Each lower lift lever of our pallet truck pivots on a lug under the drive frame. We need 400 lugs a year.

Datum is the pivot axis, which runs crosswise. The underside of the 12 mm base plate, mild steel, lies 177.5 mm above it. That underside is free from 90 mm ahead of the axis to 125 mm behind.

The lever's two cheeks straddle the lug with 26.5 mm between them and swing through 35°. The pin is 20 mm. It turns in two dry flanged bushes, pressed in from either side: 23 mm outside, 10 mm long under a flange 30 mm across and 1.5 mm thick. The pivots of both sides must line up after the frame is welded.

With the rated load off centre, the lever pushes one lug upward with up to 9 kN and rearward with up to 4 kN. Indoors, dry, no greasing.

The load runs from one pin up into a flat plate, so a single upright plate does the job. I cut it by laser from 20 mm S235, which welds to the base plate without trouble.

The thickness comes from the bushes: two of 10 mm meet in the middle. With both flanges the lug is 23 mm wide in a 26.5 mm gap, which leaves 3.5 mm for what the weldments stray.

Round the pivot the plate has a 30 mm radius, so 18.5 mm of metal surrounds the 23 mm bore. From there straight flanks spread to a foot 160 mm long, reaching 60 mm ahead of the axis and 100 mm behind. At the foot the 4 kN bends the plate with 4,000 × 177.5 / 85,300 = 8 MPa, and the 9 kN adds 3 MPa.

The bore is reamed in line with its partner after welding, since welding would pull a finished bore out of line. Powder coat follows, with the bore masked.

The model, in build123d:

```python
"""Lever lug, drawn where it sits in the truck: x runs rearward, y up from the floor, z through the plate.

The pivot axis, the brief's datum, stands at x = 331.2, y = 160. The bore is drawn at its reamed size.
"""

import math
from build123d import *

MOUNT_Z = 337.5
LIFT = 120
LEVER_L = 200
LINK_T = 20
SHAFT_AT = (522, 100)
LEVER_AT = (SHAFT_AT[0] - math.sqrt(LEVER_L**2 - (LIFT / 2) ** 2), SHAFT_AT[1] + LIFT / 2)
CUT = Mode.SUBTRACT


def polar(radius, angle):
    return radius * math.cos(math.radians(angle)), radius * math.sin(math.radians(angle))


def closed(turns):
    """A face from (start, middle, end) arcs and (point,) corners, joined by lines."""
    edges = []
    for turn, following in zip(turns, turns[1:] + turns[:1]):
        if len(turn) == 3:
            edges.append(Edge.make_three_point_arc(*turn))
        if (turn[-1] - following[0]).length > 1e-6:
            edges.append(Edge.make_line(turn[-1], following[0]))
    return Face(Wire(edges))


def lobes(*circles):
    """The outline round circles (x, y, r), given anticlockwise; r = 0 is a corner."""
    normals, turns = [], []
    for a, b in zip(circles, circles[1:] + circles[:1]):
        normals.append(math.degrees(math.atan2(b[1] - a[1], b[0] - a[0]) - math.acos((a[2] - b[2]) / math.dist(a[:2], b[:2]))))
    for k, (x, y, r) in enumerate(circles):
        sweep = (normals[k] - normals[k - 1]) % 360
        turns.append(tuple(Vector(x, y) + Vector(*polar(r, normals[k - 1] + sweep * f)) for f in ((0, 0.5, 1) if r else (0,))))
    add(closed(turns))


def holes(diameter, *places):
    with Locations(*places):
        Circle(diameter / 2, mode=CUT)


with BuildPart() as lug:
    with BuildSketch():
        lobes((*LEVER_AT, 30), (LEVER_AT[0] + 100, MOUNT_Z, 0), (LEVER_AT[0] - 60, MOUNT_Z, 0))
        holes(23, LEVER_AT)
    extrude(amount=LINK_T)

result = lug.part
```
